A Hall sensor reads the rim of a magnet disc on a motor shaft. This small stand holds the sensor at the right height over its circuit board.

- Sensor: body 5.2 mm wide, 3.4 mm high and 1.55 mm thick, on four leads 0.4 mm square at 1.27 mm pitch. The leads run down through the stand and are soldered in the board.
- Lead row: 10.2 mm from the shaft axis.
- Disc: 17.5 mm across, from 4 to 8 mm above the board, turning at up to 8,000 rpm. The sensor's middle should be within 0.5 mm of the disc's mid-height.
- The stand must not touch the disc, and must go on before the sensor.
- Dry, indoor use; negligible load.
- 60,000 a year.

The disc's middle is 6 mm above the board, and half the sensor's body is 1.7 mm. A stand of 4.5 mm puts the sensor's middle at 6.2 mm, close enough.

Its top overlaps the disc's height by 0.5 mm, so thickness matters. At 2 mm thick, its front is 9.2 mm from the shaft axis, and the rim is at 8.75, which leaves 0.45 mm.

It is moulded in PA6, which insulates the leads from everything round them. One slot, 4.4 x 0.6 mm at the foot, takes all four leads. Four separate holes would need four core pins about half a millimetre thick; the slot needs one broad blade. The leads keep their own pitch, since the sensor and the board hold both ends.

The width of 5.6 mm supports the whole sensor body and leaves 0.6 mm of wall at the slot's ends. Outside and slot taper by 0.5° for release.

The model, in FreeCAD:

```python
"""Sensor holder."""

import math

import FreeCAD as App
import Part
from FreeCAD import Vector

HALL_LEADS = 4
HALL_PITCH = 1.27
HALL_LEAD = 0.4
HALL_X = [(k - (HALL_LEADS - 1) / 2) * HALL_PITCH for k in range(HALL_LEADS)]
HOLDER_W, HOLDER_T, HOLDER_H, HOLDER_SLOT = 5.6, 2, 4.5, 0.6
INSET = HOLDER_H * math.tan(math.radians(0.5))


def rectangle(w, t, z):
    x, y = w / 2, t / 2
    return Part.makePolygon([
        Vector(-x, -y, z), Vector(x, -y, z), Vector(x, y, z),
        Vector(-x, y, z), Vector(-x, -y, z),
    ])


def rounded_rectangle(w, t, r, z):
    x, y = w / 2, t / 2
    up = Vector(0, 0, 1)
    return Part.Wire([
        Part.makeLine(Vector(-x + r, -y, z), Vector(x - r, -y, z)),
        Part.makeCircle(r, Vector(x - r, -y + r, z), up, 270, 360),
        Part.makeLine(Vector(x, -y + r, z), Vector(x, y - r, z)),
        Part.makeCircle(r, Vector(x - r, y - r, z), up, 0, 90),
        Part.makeLine(Vector(x - r, y, z), Vector(-x + r, y, z)),
        Part.makeCircle(r, Vector(-x + r, y - r, z), up, 90, 180),
        Part.makeLine(Vector(-x, y - r, z), Vector(-x, -y + r, z)),
        Part.makeCircle(r, Vector(-x + r, -y + r, z), up, 180, 270),
    ])


holder = Part.makeLoft([
    rounded_rectangle(HOLDER_W, HOLDER_T, 0.3, 0),
    rounded_rectangle(HOLDER_W - 2 * INSET, HOLDER_T - 2 * INSET, 0.3 - INSET, HOLDER_H),
], True, True)

slot_w = 2 * HALL_X[-1] + HALL_LEAD + 0.2
slot = Part.makeLoft([
    rectangle(slot_w, HOLDER_SLOT, 0),
    rectangle(slot_w - 2 * INSET, HOLDER_SLOT - 2 * INSET, HOLDER_H),
], True, True)

result = holder.cut(slot)
Part.show(result)
```
